A baking machine's head rises and falls in a recess between two hollow columns. This part lines the recess and hides the lift behind it. x is from the middle, y back from the apron's face, z up from the bench.

- The head is 305 mm wide. The recess runs from the columns' fronts, whose inner faces are at y 181.2, to a back wall at y 380.
- It stands on the deck at z 330 and ends under the roof at z 552. The deck's rear edge bends up behind the back wall, with M4 threads at x ±75, z 339.
- The columns' fronts are screwed to it with M4 at x ±165, z 360 and 541.
- A bar 40 × 12 mm crosses both side walls, centred at y 325. It travels from z 515 down to z 352, and at the top it turns 75° about y 332.5, z 515. Bar and levers, wider than the recess, are fitted after this part.
- Behind each side wall, 1 mm clear of it, a sheet shutter rides up and down with the bar. It covers the bar's slot from 9 mm under the bar downward; above the bar the slot stays open.
- Steam, oil, daily wiping. 300 a year.

One folded sheet lines the recess with no joint between its three walls: 1.2 mm stainless 304, laser cut, with two narrow front flanges and two back corners bent on the brake. The inner faces are 314 mm apart, so the head has 4.5 mm on each side.

Each side wall has a slot 46 mm wide, 3 mm more than the bar at front and back. When the bar turns, its corners swing to within 1.6 mm of the rear edge and still pass. The slot starts at z 342, 4 mm below the bar's lowest position. It runs out through the top edge, because the bar, with its levers already welded on, has to be lowered in from above.

The flanges reach 16 mm outward from the recess and hold four clinch nuts for the columns' screws. The foot of the back wall is cut away by 1.2 mm to clear the bend of the deck.

The part in FreeCAD (millimetres):

```python
"""Tower liner."""

import FreeCAD as App
import Part
from FreeCAD import Vector

SHEET = 1.2  # also the inside bend radius
HALF = 198  # half the width between the side panels
DECK_Z, TOWER_Z = 330, 552
TOWER_Y, WALL_Y, RECESS = 180, 380, 157  # columns' fronts, back wall, half the width between the columns
CLEAR = {3: 3.4, 4: 4.5, 5: 5.5, 6: 6.6, 8: 9}  # clearance holes
CLINCH_HOLE = 5.4  # M4 self-clinching nut of type SP, for annealed stainless sheet from 1 thick and to 90 HRB
HEAD_BACK, BAR_W = 345, 40
BAR_Y = HEAD_BACK - BAR_W / 2
SLOT_W, SILL_Z = BAR_W + 6, DECK_Z + 12  # where the hinge bar passes the liner
COLUMN_SCREWS = [(x, z) for x in (-165, 165) for z in (360, 541)]
LINER_SCREWS = [(x, DECK_Z + 9) for x in (-75, 75)]

X, Z = Vector(1, 0, 0), Vector(0, 0, 1)

front, edge = TOWER_Y + SHEET, RECESS + 16
back_bend = Vector(RECESS - SHEET, WALL_Y - SHEET, DECK_Z)
front_bend = Vector(RECESS + 2 * SHEET, front + 2 * SHEET, DECK_Z)
profile = Part.Wire([
    Part.makePolygon([
        Vector(back_bend.x, WALL_Y + SHEET, DECK_Z),
        Vector(0, WALL_Y + SHEET, DECK_Z),
        Vector(0, WALL_Y, DECK_Z),
        Vector(back_bend.x, WALL_Y, DECK_Z),
    ]),
    Part.makeCircle(SHEET, back_bend, Z, 0, 90),
    Part.makeLine(Vector(RECESS, back_bend.y, DECK_Z), Vector(RECESS, front_bend.y, DECK_Z)),
    Part.makeCircle(2 * SHEET, front_bend, Z, 180, 270),
    Part.makePolygon([
        Vector(front_bend.x, front, DECK_Z),
        Vector(edge, front, DECK_Z),
        Vector(edge, front + SHEET, DECK_Z),
        Vector(front_bend.x, front + SHEET, DECK_Z),
    ]),
    Part.makeCircle(SHEET, front_bend, Z, 180, 270),
    Part.makeLine(Vector(RECESS + SHEET, front_bend.y, DECK_Z), Vector(RECESS + SHEET, back_bend.y, DECK_Z)),
    Part.makeCircle(2 * SHEET, back_bend, Z, 0, 90),
])
half_liner = Part.Face(profile).extrude(Vector(0, 0, TOWER_Z - DECK_Z))
liner = half_liner.fuse(half_liner.mirror(Vector(0, 0, 0), X)).removeSplitter()

# clear of the bend of the deck's lip
liner = liner.cut(Part.makeBox(2 * HALF, 4 * SHEET, SHEET, Vector(-HALF, WALL_Y - 2 * SHEET, DECK_Z)))

# the side walls have slots for the hinge bar, and are otherwise plain, as the shutters run close behind them
slot = Part.makeBox(2 * HALF, SLOT_W, TOWER_Z, Vector(-HALF, BAR_Y - SLOT_W / 2, SILL_Z))
slot = slot.makeFillet(4, [e for e in slot.Edges if e.BoundBox.XLength > HALF])
liner = liner.cut(slot)

for y, places, d in ((WALL_Y, LINER_SCREWS, CLEAR[4]), (TOWER_Y, COLUMN_SCREWS, CLINCH_HOLE)):
    for x, z in places:
        liner = liner.cut(Part.makeCylinder(d / 2, 3, Vector(x, y, z), Vector(0, 1, 0)))

result = liner
Part.show(result)
```
